Design the lower flange of a lifting platform, 40 a year. Its upper flange, 10 thick, lies 40 above it, with webs between. Datum: the turntable's centre, y to the rear.

- A cradle turns inside radius 477.4; the nose gear enters from the rear and needs 650 clear.
- Eight rollers, 72 diameter, have radial axes 20 above your plate. They fill radii 482 to 511, every 36° from 36° to −216° (0° is +x).
- Four upright 34 mm eccentric sleeves, which carry the turntable's guide rollers, stand at radius 585, at 38.3°, 142.3°, 218.3° and 322.3°.
- Rope sheaves of 114 diameter hang upright at x ±600, y 562 and −528. Their carriers' inner faces are at x ±618.
- The wheel axles' bolt heads reach in to x ±613.5 at y 0; the platform passes them on its way down.
- A sensor, M18 × 1, screws in at (372, 341).

The ropes lift 57.6 kN, 14.4 at each corner. Keep ahead of y −596 free. It works in rain and slush.

Cradle and entry make this a horseshoe, open to the rear, with a bore of R480 and a mouth 710 wide. It is 10 mm S355, laser-cut, welded in and galvanised.

The narrow bridge at the front joins the two halves. With the rollers evenly loaded, each half lifts 28.8 kN at x 600 and carries it at x 364 on average: 6.8 kN m. The two flanges, 90 wide there, see about 180 MPa. Notches would cut into that bridge, so its two rollers get open seats: a straight edge at y −498 that runs out into the bore with R60.

The rollers reach 16 below the plate's upper face, right through it. The other six therefore stand in notches 77 wide. The sleeves pass 35 holes.

The corners are cut back to x 555 round the rope sheaves, with R20 where the plate twists under load. The sensor's thread is tapped straight into the plate.

CAD program (CadQuery, mm):

```python
"""Platform bottom."""

from math import cos, radians, sin
import cadquery as cq

PLATE = 12
WEB = 10
MAIN_X = 636
FRONT_Y = -596
SHEAVE_R = 50
SHEAVE_D = 114
JOURNAL_L = 16
WEAR_T = 5
WEAR_PLAY = 1
STANDOFF = WEB + JOURNAL_L / 2
CHEEK_X = MAIN_X - WEAR_PLAY - WEAR_T - PLATE
ROPE_X, ROPE_Y = CHEEK_X - STANDOFF, FRONT_Y + STANDOFF
REAR_SHEAVE_Y, FRONT_SHEAVE_Y = 562, ROPE_Y + SHEAVE_R
PLATFORM_R = 480
PLATFORM_FRONT, PLATFORM_REAR, PLATFORM_WAIST = -588, 635, 600
HORN = ((355, 400), (480, PLATFORM_REAR))
FOLLOWER_D = 72
CARRY_R, CARRY_STEP = 512, 36
CARRY_ANGLES = range(36, -217, -CARRY_STEP)
GUIDE_ANGLES = (38, 142, 218, 322)
INNER_WEB_R = 505
ECCENTRIC = 3
ECCENTRIC_D = 34
SENSOR_AT = (372, 341)
SENSOR_D = 18
MODULE = 6
RING_TEETH = 180
RING_R = MODULE * (RING_TEETH / 2 + 1)
TRACK_RIM = RING_R + 2  # the guide rollers run on the track, clear of the teeth
GUIDE_R = TRACK_RIM + FOLLOWER_D / 2 + 0.7


def polar(r, angle):
    return cq.Vector(r * cos(radians(angle)), r * sin(radians(angle)))


def outline(*points):
    """A plate through (x, y) points; a third number rounds that corner."""
    plate = cq.Workplane("XY").polyline([p[:2] for p in points]).close().extrude(WEB)
    for x, y, r in (p for p in points if len(p) > 2):
        plate = plate.edges(cq.selectors.NearestToPointSelector((x, y, WEB / 2))).fillet(r)
    return plate


def whole(*half):
    """A symmetric outline from its right half."""
    return outline(*half, *[(-p[0], *p[1:]) for p in half[::-1]])


PIN_TOP = WEB + JOURNAL_L
GUIDE_POINTS = [polar(GUIDE_R, a) + polar(ECCENTRIC, a + 90) for a in GUIDE_ANGLES]  # the sleeves stand at the middle of their range
NOTCH_X, NOTCH_Y = ROPE_X - 45, SHEAVE_D / 2 + 3
FRONT_NOTCH = (ROPE_X - SHEAVE_R - 38, FRONT_Y + PIN_TOP + 7)  # for the upper flange, which has the same outline and must clear two more sheaves on the wall ahead
FRONT_NOTCH_R, NOTCH_R = 15, 20  # the platform's front corners twist under load, so their notches are well rounded
BRIDGE_Y = INNER_WEB_R - WEB / 2 - 2  # the inner edge of the narrow bridge between the two front rollers
SEAT_HALF, SEAT_R, SEAT_SLANT = 42, 60, 30  # beyond each of them the edge runs out into the bore


def bridge_relief():
    """The bridge bends under the load and as the guide rollers spread the horns, so its rollers have open seats instead of notches."""
    lean = CARRY_STEP / 2
    inner = (CARRY_R - BRIDGE_Y * cos(radians(lean))) / sin(radians(lean))
    outer = polar(SEAT_HALF, lean) + polar(CARRY_R, lean - 90)
    end = outer + polar(150, lean + SEAT_SLANT)
    return whole((inner, -BRIDGE_Y, SEAT_R), (outer.x, outer.y, SEAT_R), (end.x, end.y))


def horseshoe():
    rear, front = REAR_SHEAVE_Y - NOTCH_Y, FRONT_SHEAVE_Y + NOTCH_Y
    plate = whole(
        (FRONT_NOTCH[0], PLATFORM_FRONT, 6),
        (*FRONT_NOTCH, FRONT_NOTCH_R),
        (NOTCH_X, FRONT_NOTCH[1], 6),
        (NOTCH_X, front, NOTCH_R),
        (CHEEK_X, front),
        (CHEEK_X, FRONT_SHEAVE_Y + 200),
        (PLATFORM_WAIST, FRONT_SHEAVE_Y + 300, 100),
        (PLATFORM_WAIST, REAR_SHEAVE_Y - 300, 100),
        (CHEEK_X, REAR_SHEAVE_Y - 200),
        (CHEEK_X, rear),
        (NOTCH_X, rear, 6),
        (NOTCH_X, PLATFORM_REAR, 6),
        (*HORN[1], 25),
        (*HORN[0], 25),
        (HORN[0][0], 0),
    )
    plate = plate.pushPoints([(0, 0)]).circle(PLATFORM_R).cutThruAll()
    plate = plate.cut(bridge_relief())
    notch = (
        cq.Workplane("XY")
        .box(60, FOLLOWER_D + 5, WEB, centered=(True, True, False))
        .edges("|Z")
        .fillet(8)
        .translate((CARRY_R - 30, 0, 0))
    )
    for a in CARRY_ANGLES:
        if abs(a + 90) > CARRY_STEP:
            plate = plate.cut(notch.rotate((0, 0, 0), (0, 0, 1), a))
    return plate.pushPoints(GUIDE_POINTS).circle((ECCENTRIC_D + 1) / 2).cutThruAll()


result = horseshoe().pushPoints([SENSOR_AT]).circle(SENSOR_D / 2).cutThruAll()
```
